If the control of our wall-mounted robot fails, its turret must not run on far past ±170°. A post in the turret then meets a block on the base. We accept changing the post afterwards, but nothing else may be damaged.

Heights count from the turret's underside. Above it is a 45 mm bore, 42 mm deep, at a radius of 175 mm; an M12 screw comes down through its roof, with 17.5 mm of its length left for the post. The block's top is 32 mm below the underside, and the base's deck 50 mm below. The block is 36 mm wide along the path, and stands exactly opposite the post at zero.

The stretched arm brings 575 J at full speed. Castings and reducer bear 25 kN at the post. 1,000 a year, plus spares.

To take 575 J below 25 kN the post has to yield, so it is a bending fuse. It is turned from normalised S355 bar, which stays soft and bends far before it breaks.

A 20 mm neck has a plastic modulus of 20³/6 = 1,333 mm³. At a flow stress of about 500 MPa it bends at 670 N·m, and 50° of bend takes about 580 J. The neck yields where its root radius begins, 32 mm above the block's edge, so against that edge it pushes with 670/0.032 ≈ 21 kN. I expect up to 24 kN as it bends; that needs a test.

The neck ends 48 mm below the underside, 2 mm off the deck, and overlaps the block by 16 mm. Its root lies 6 mm inside the bore, with a 6 mm radius against tearing. Above it, 36 mm of full 45 mm body hold the post upright. The M12 thread only keeps it in. Contact comes at 180° − asin(28/175) = 170.8°.

The part in FreeCAD (millimetres):

```python
"""Stop post, on its own axis. Heights count from the base's foot, so the turret's underside is at z = 250."""

import math
import FreeCAD as App
import Part
from FreeCAD import Vector

PITCH = 1.75  # M12, ISO 4762 screws
WASHER = 2.5  # M12, ISO 7089, 300 HV
LEAD_IN = 0.5  # chamfer of seats, spigots and shaft ends
SPIGOT_PLAY = 0.04  # comes off each spigot
TAP_ROOM = 2  # pitches of tap drill below a blind thread

BASE_TOP = 200
TURRET_UNDER = 250
POST_D, POST_NECK, POST_ROOT, POST_SUNK = 45, 20, 256, 42
ROOT_RADIUS = 6
EAR_TOP = 302
SCREW_D, SCREW_LENGTH = 12, 30

foot = BASE_TOP + 2
top = TURRET_UNDER + POST_SUNK
neck_r = POST_NECK / 2
post_r = (POST_D - SPIGOT_PLAY) / 2

# Half section in the XZ plane
outline = Part.makePolygon([
    Vector(neck_r + ROOT_RADIUS, 0, POST_ROOT),
    Vector(post_r - LEAD_IN, 0, POST_ROOT),
    Vector(post_r, 0, POST_ROOT + LEAD_IN),
    Vector(post_r, 0, top - LEAD_IN),
    Vector(post_r - LEAD_IN, 0, top),
    Vector(0, 0, top),
    Vector(0, 0, foot),
    Vector(neck_r - LEAD_IN, 0, foot),
    Vector(neck_r, 0, foot + LEAD_IN),
    Vector(neck_r, 0, POST_ROOT - ROOT_RADIUS),
])
bend = ROOT_RADIUS * math.sqrt(0.5)
root = Part.Arc(
    Vector(neck_r, 0, POST_ROOT - ROOT_RADIUS),
    Vector(neck_r + ROOT_RADIUS - bend, 0, POST_ROOT - ROOT_RADIUS + bend),
    Vector(neck_r + ROOT_RADIUS, 0, POST_ROOT),
).toShape()
profile = Part.Face(Part.Wire(outline.Edges + [root]))
post = profile.revolve(Vector(0, 0, 0), Vector(0, 0, 1), 360)

# J1 stop thread, with its tap drill below
thread_end = EAR_TOP + WASHER - SCREW_LENGTH - 2 * PITCH
drill_end = thread_end - TAP_ROOM * PITCH
thread = Part.makeCylinder(SCREW_D / 2, top - thread_end, Vector(0, 0, thread_end))
drill = Part.makeCylinder((SCREW_D - PITCH) / 2, top - drill_end, Vector(0, 0, drill_end))

result = post.cut(thread.fuse(drill))
Part.show(result)
```
